The lower rear hatch of a laser cutter lets the scrap drawer out, and carries the fume duct while it swings. Design the leaf.

Datum: middle of the opening's lower edge. The opening is 1006 wide and 352 high, corners R22. Behind it a steel lip, faced with a foam strip, reaches 14 inside the edge all round. Weld-on hinges hold one upright side. Two bought latches sit 458 to each side at height 218; each needs a cut-out of 24 x 70 and M4 screws 86 apart. The duct's collar, 227 bore, is centred at height 176, with four M4 screws on a 246 circle. Two 20 mm square tubes, welded across the back at heights 36 and 316, stiffen the leaf.

Duct load is about 30 N. Hands touch every edge. 200 a year.

With tubes to stiffen it, a flat 2 mm sheet of DC01 is enough. It is laser cut and powder coated after the tubes and hinges are welded on, and weighs under 5 kg.

The leaf is 1000 x 346 mm, 3 mm smaller than the opening all round, with R19 corners to keep that gap even. It still overlaps the steel lip by 11 mm, with the foam squeezed between them, which closes the light path as well as the draught.

The port is 227 mm, flush with the collar's bore. The collar's four screws thread into the sheet itself. Two millimetres is only half a diameter for M4, but the duct's 30 N is shared by four, and no loose nuts are needed behind the leaf. The screws clear both tubes.

Before coating, the outer edges, the latch cut-outs and the port are broken by 0.3 mm on both faces. Breaking the outside alone would leave the port and the cut-outs sharp at the back, where hands touch them too. Only the screw holes stay as cut: no finger enters them, and the collar's screws need all the thread that 2 mm gives.

The model, in FreeCAD:

```python
"""Lower hatch."""

import math
import FreeCAD as App
import Part
from FreeCAD import Vector

EDGE_BREAK = 0.3  # on cut edges that a hand meets


def ring(d, angles, centre):
    return [centre + Vector(d / 2 * math.cos(math.radians(a)), d / 2 * math.sin(math.radians(a)), 0) for a in angles]


SKIN = 2
LOWER = (1006, 352, 22)
LEAF_GAP = 3
LEAF_Z = (-1.5, 0.5)
LATCH_IN = 45
LATCH_HOLES = (-43, 43)
PORT_D = 230
PORT_Y = 176
COLLAR_T = 1.5
LATCHES = [Vector(side * (LOWER[0] / 2 - LATCH_IN), 218, 0) for side in (1, -1)]


def holes(places, d):
    return [Part.makeCylinder(d / 2, SKIN, Vector(p.x, p.y, LEAF_Z[0])) for p in places]


def opening(size, grow, z):
    """A hatch's outline, grown all round."""
    w, h, r = size
    plate = Part.makeBox(w + 2 * grow, h + 2 * grow, z[1] - z[0], Vector(-w / 2 - grow, -grow, z[0]))
    corners = [e for e in plate.Edges if e.BoundBox.ZLength > (z[1] - z[0]) / 2]
    return plate.makeFillet(r + grow, corners)


def break_edges(sheet, z, size):
    """Chamfers the cut edges on one side of a sheet, but not its screw holes, whose rims are shorter than 20."""
    rims = [
        e for e in sheet.Edges
        if abs(e.BoundBox.ZMin - z) < 0.01 and abs(e.BoundBox.ZMax - z) < 0.01 and e.Length > 20
    ]
    return sheet.makeChamfer(size, rims)


hatch = opening(LOWER, -LEAF_GAP, LEAF_Z)

cuts = [Part.makeBox(24.4, 70.4, 10, p - Vector(12.2, 35.2, 5)) for p in LATCHES]
cuts += holes([p + Vector(0, y, 0) for p in LATCHES for y in LATCH_HOLES], 4.5)

port = Vector(0, PORT_Y, 0)
cuts += holes([port], PORT_D - 2 * COLLAR_T)
cuts += holes(ring(246, (0, 90, 180, 270), port), 4)

hatch = hatch.cut(cuts)
for face in LEAF_Z:  # outside and back, with the port and the latch cut-outs
    hatch = break_edges(hatch, face, EDGE_BREAK)

result = hatch
Part.show(result)
```
